We need a pin for the rocking lever that carries a drive wheel and a castor of an indoor robot. The lever is 34 mm wide. From each side it has a polymer bush of 10 mm bore, 9 mm long in the lever, with a flange 1 mm thick outside.

Two steel angles hold the pin, one at each end, by an M5 screw through a 5.5 mm hole. The angles can be shifted along the pin's axis before they are screwed down. The lever swings 11° in all and must never be clamped.

At worst the pin takes 300 N downward and a tilting moment of 6 N m, because the wheel stands 40 mm beside the lever's middle. No one will grease it. Sixty a year.

The pin has to be the distance piece as well as the axle. Lever and flanges take 36 mm. I make the pin 36.4 long, so the angles clamp on its ends and the lever keeps 0.4 mm of side play.

The diameter is 9.96 mm for a running fit in the 10 mm bushes. The bushes' centres are 25 mm apart, so the worst one carries 6,000 / 25 + 150 = 390 N. Over 10 × 9 mm that is 4.3 MPa, light for a dry bush at this slow swing.

C45 bar is turned, tapped M5 by 10 deep at both ends and blackened. The tapping drills leave 11.6 mm solid in the middle. Chamfers of 0.5 mm lead the pin through the bushes without shaving them.

The part in OpenSCAD (millimetres):

```openscad
// Pivot pin.

$fn = 96;

PITCH = 0.8;  // M5
BLOCK_L = 34;
// ISO 3547 flanged bushes; play round the pin and along it
BUSH = [10, 12, 10];
BUSH_FLANGE = [18, 1];
PIVOT_PLAY = [0.04, 0.4];

HANGER_GAP = BLOCK_L + 2 * BUSH_FLANGE[1] + PIVOT_PLAY[1];

// clamped between two hangers
pin_d = BUSH[0] - PIVOT_PLAY[0];
pin_length = HANGER_GAP;
screw = 5;
screw_depth = 10;
POST_CHAMFER = 0.5;

eps = 0.01;

// How deep the drill goes at its full diameter.
drilled = screw_depth + 3 * PITCH;

module post(d, length, c) {
    rotate_extrude()
        polygon([
            [0, 0],
            [d / 2 - c, 0],
            [d / 2, c],
            [d / 2, length - c],
            [d / 2 - c, length],
            [0, length]
        ]);
}

// Blind tapped hole, going up from z = 0
module blind_tap() {
    translate([0, 0, -eps]) {
        cylinder(d = screw, h = screw_depth + eps);
        cylinder(d = screw - PITCH, h = drilled + eps);
    }
}

difference() {
    post(pin_d, pin_length, POST_CHAMFER);
    blind_tap();
    translate([0, 0, pin_length])
        rotate([180, 0, 0])
            blind_tap();
}
```
